Under a drone's nose, a camera and a laser rangefinder look down from a circuit board and need a cover below them, 3,000 a year. The datum is the centre of the joint with the cover's upper half, front toward -y: the cover's outline is 55 x 46 mm there, with corner radii of 5 mm in front and 2 mm behind, but the upper half is open at the rear and its sides stop at y = 21. The board's underside is 0.7 mm above the joint. Four M3 standoffs at (±21, -13) and (±21, 9) and two posts 4.4 mm wide at (±22, -2), bored for 2.2 mm tapping screws, all end 7.3 mm below the joint. The camera at (0, -7) needs an 8 mm round opening and the rangefinder at (0, 6) one of 8 x 6 mm. It sees only knocks and handling, indoors.

I mould the tray in ABS, which is tough enough for knocks and gives clean thin walls. They are 1.2 mm thick with 1° of draft, so the tray leaves a plain two-part mould.

The floor's inner face lies 7.3 mm below the joint, right against the standoffs and posts. The screws therefore clamp 1 mm of plastic against a solid end and don't bend the floor. Their holes are 3.4 and 2.4 mm wide.

Between the two rows of screws the underside steps up by 2.5 mm over a width of 29 mm. That brings both openings nearer to the sensors and leaves a deeper strip on each side for the screws. Inside corners are rounded at 0.6 mm, as are the outer bottom edges.

The model, in CadQuery:

```python
"""Case tray."""

import cadquery as cq

M3_HOLE = 3.2
BASE_Z = 76
BAY_H = 27
FLOOR_Z = BASE_Z - BAY_H
SPACER_X = 21
BOARD_T = 1.6
ADAPTER_Z = FLOOR_Z - BOARD_T
MODULE_Y, MODULE_SPACER_L = (-66, -44), 8
FLOW_Y, RANGE_Y = -60, -47
CASE_W, CASE_L, CASE_Y, CASE_R, CASE_REAR_R = 55, 46, -53, 5, 2
CASE_SEAM_Z = 46.7
CASE_WALL, CASE_FLOOR, CASE_DRAFT, CASE_EDGE = 1.2, 1, 1, 0.6
CASE_INNER_R = CASE_WALL / 2
CASE_DEPTH = CASE_SEAM_Z - (ADAPTER_Z - MODULE_SPACER_L - CASE_FLOOR)
CASE_STEP_W, CASE_STEP_H, CASE_STEP_SLOPE = 29, 2.5, 1
CASE_BOSS_X = 22
CASE_BOSS_Y = -55
CASE_SCREW_HOLE = 2.4
FLOW_WINDOW, RANGE_WINDOW = 8, (8, 6)


def case_plan(inset=0):
    return (
        cq.Sketch()
        .rect(CASE_W - 2 * inset, CASE_L - 2 * inset)
        .vertices("<Y")
        .fillet(CASE_R - inset)
        .reset()
        .vertices(">Y")
        .fillet(CASE_REAR_R - inset)
        .reset()
    )


def case_step(grow=0):
    """The raised middle of the tray's underside, between its two skids."""
    x, z = CASE_STEP_W / 2 + grow, CASE_STEP_H - CASE_DEPTH + grow
    foot = x + CASE_STEP_SLOPE * (CASE_STEP_H + grow + 1) / CASE_STEP_H
    return (
        cq.Workplane("XZ")
        .polyline([(foot, -CASE_DEPTH - 1), (x, z), (-x, z), (-foot, -CASE_DEPTH - 1)])
        .close()
        .extrude(CASE_L, both=True)
    )


def tray_room():
    return (
        cq.Workplane("XY")
        .placeSketch(case_plan(CASE_WALL))
        .extrude(CASE_FLOOR - CASE_DEPTH, taper=CASE_DRAFT)
        .cut(case_step(CASE_WALL))
        .edges()
        .filter(lambda edge: edge.BoundingBox().zmax < -CASE_WALL)
        .fillet(CASE_INNER_R)
    )


holes = (
    cq.Workplane("XY", origin=(0, -CASE_Y, -CASE_DEPTH))
    .pushPoints([(i * SPACER_X, y) for i in (-1, 1) for y in MODULE_Y])
    .circle(M3_HOLE / 2 + 0.1)
    .pushPoints([(-CASE_BOSS_X, CASE_BOSS_Y), (CASE_BOSS_X, CASE_BOSS_Y)])
    .circle(CASE_SCREW_HOLE / 2)
    .pushPoints([(0, FLOW_Y)])  # the camera and the rangefinder look down through these
    .circle(FLOW_WINDOW / 2)
    .extrude(CASE_DEPTH)
)
range_window = (
    cq.Workplane("XY", origin=(0, RANGE_Y - CASE_Y, -CASE_DEPTH))
    .rect(*RANGE_WINDOW)
    .extrude(CASE_DEPTH)
    .edges("|Z")
    .fillet(1)
)

result = (
    cq.Workplane("XY")
    .placeSketch(case_plan())
    .extrude(-CASE_DEPTH, taper=CASE_DRAFT)
    .faces("<Z")
    .edges()
    .fillet(CASE_EDGE)
    .cut(case_step())
    .cut(tray_room())
    .cut(holes)
    .cut(range_window)
)
```
